Eight wheels a year are needed for the first reduction in the joints of a powered prosthetic leg, where a six-rib belt of section PH (rib pitch 1.6 mm) comes from a pulley of 14 mm pitch diameter and has to be slowed 6.5 times. The wheel sits on a steel shaft with a hexagon 8.96 mm across flats; taking the shaft's shoulder as datum, the hexagon runs 8 mm outward to a ball bearing with an inner ring 11.5 mm across, the belt's middle lies 0.5 mm outward, and a screw head passes under the wheel's edge 5.3 mm inward. The belt is tensioned to 150 N a span and pulls with up to 83 N more in a stumble, in both directions, so there may be no lash.

A ratio of 6.5 asks for a 91 mm pitch diameter, so the grooved rim is 90 mm across. I turn it from 7075 to keep the swinging leg light, mill out the web and broach the hexagon.

The rim is 11 mm wide for a 9.6 mm belt and reaches 5 mm inward, clear of the screw head. The 2 mm web starts at the shaft's shoulder, almost in the belt's middle plane, so the tension hardly tips the rim.

Six spokes, 4.5 mm wide, carry the torque. At 83 N each root sees about 67 MPa, taken as a cantilever, which is low for this alloy.

The hexagon is 9 mm across flats. Its 0.04 mm of play is filled with retaining compound, which removes the lash. The hub tapers to a nose 11.6 mm across, so that it can only touch the bearing's inner ring, and ends 0.1 mm short of it.

The model, in FreeCAD:

```python
"""Large pulley. The shaft's shoulder, the brief's datum, lies at z = 8, and +z points outward, to the bearing."""

import math

import FreeCAD as App
import Part
from FreeCAD import Vector

PULLEY_R = 45
BELT_RIBS = 6
RIB_PITCH = 1.6
RIB_DEPTH = 1.1
RIB_TIP = 0.5
RIB_ROOT = 1.3
BELT_Z = 8.5
RIBS_Z = [BELT_Z + (k - (BELT_RIBS - 1) / 2) * RIB_PITCH for k in range(BELT_RIBS)]
SHAFT_SHOULDERS = (-10, 16)
SHAFT_HEX = 9
END_PLAY = 0.1
PULLEY_SEAT = 8
WHEEL_HUB_R = 8.5
PULLEY_NOSE_R = 5.8
SPOKES = 6
PULLEY_W, PULLEY_RIM_R, PULLEY_WEB, PULLEY_SPOKE_W = 11, 42.5, 2, 4.5


def layer(wire, z0, z1):
    return Part.Face(wire).extrude(Vector(0, 0, z1 - z0)).translated(Vector(0, 0, z0))


def section(profile):
    """The half section (radius, z) of a turned piece."""
    points = [Vector(r, 0, z) for r, z in profile]
    return Part.Face(Part.makePolygon(points + points[:1]))


def hexagon(across_flats):
    r = across_flats / 2 / math.cos(math.pi / 6)
    return Part.makePolygon([Vector(r * math.cos(k * math.pi / 3), r * math.sin(k * math.pi / 3), 0) for k in range(7)])


def between_spokes(rim_r, width, z0, z1):
    """The openings between the spokes, with rounded corners."""
    def polar(r, angle):
        return Vector(r * math.cos(angle), r * math.sin(angle), 0)

    half = math.pi / SPOKES
    edge = math.asin(width / 2 / rim_r)
    apex = polar(width / 2 / math.sin(half), half)
    start, middle, end = polar(rim_r, edge), polar(rim_r, half), polar(rim_r, 2 * half - edge)
    outline = Part.Wire([Part.makeLine(apex, start), Part.Arc(start, middle, end).toShape(), Part.makeLine(end, apex)])
    opening = layer(outline, z0, z1)
    opening = opening.makeFillet(5, [e for e in opening.Edges if e.BoundBox.ZLength > (z1 - z0) / 2])
    return [opening.rotated(Vector(0, 0, 0), Vector(0, 0, 1), k * 360 / SPOKES) for k in range(SPOKES)]


def ribs(r):
    """The grooves of a multi-V pulley of radius r."""
    return [p for z in RIBS_Z for p in ((r, z - RIB_ROOT / 2), (r - RIB_DEPTH, z - RIB_TIP / 2), (r - RIB_DEPTH, z + RIB_TIP / 2), (r, z + RIB_ROOT / 2))]


PULLEY_Z, PULLEY_NOSE = (BELT_Z - PULLEY_W / 2, BELT_Z + PULLEY_W / 2), SHAFT_SHOULDERS[1] - END_PLAY
PULLEY_PROFILE = [(0, PULLEY_SEAT), (PULLEY_RIM_R - 1, PULLEY_SEAT), (PULLEY_RIM_R, PULLEY_SEAT - 1), (PULLEY_RIM_R, PULLEY_Z[0]), (PULLEY_R, PULLEY_Z[0]), *ribs(PULLEY_R),
                  (PULLEY_R, PULLEY_Z[1]), (PULLEY_RIM_R, PULLEY_Z[1]), (PULLEY_RIM_R, PULLEY_SEAT + PULLEY_WEB), (WHEEL_HUB_R, PULLEY_SEAT + PULLEY_WEB),
                  (WHEEL_HUB_R, PULLEY_Z[1]), (PULLEY_NOSE_R, PULLEY_NOSE), (0, PULLEY_NOSE)]

wheel = section(PULLEY_PROFILE).revolve(Vector(0, 0, 0), Vector(0, 0, 1), 360)
for opening in between_spokes(PULLEY_RIM_R - 2, PULLEY_SPOKE_W, *PULLEY_Z):
    wheel = wheel.cut(opening)
wheel = wheel.cut(layer(hexagon(SHAFT_HEX), PULLEY_SEAT, PULLEY_NOSE))

result = wheel
Part.show(result)
```
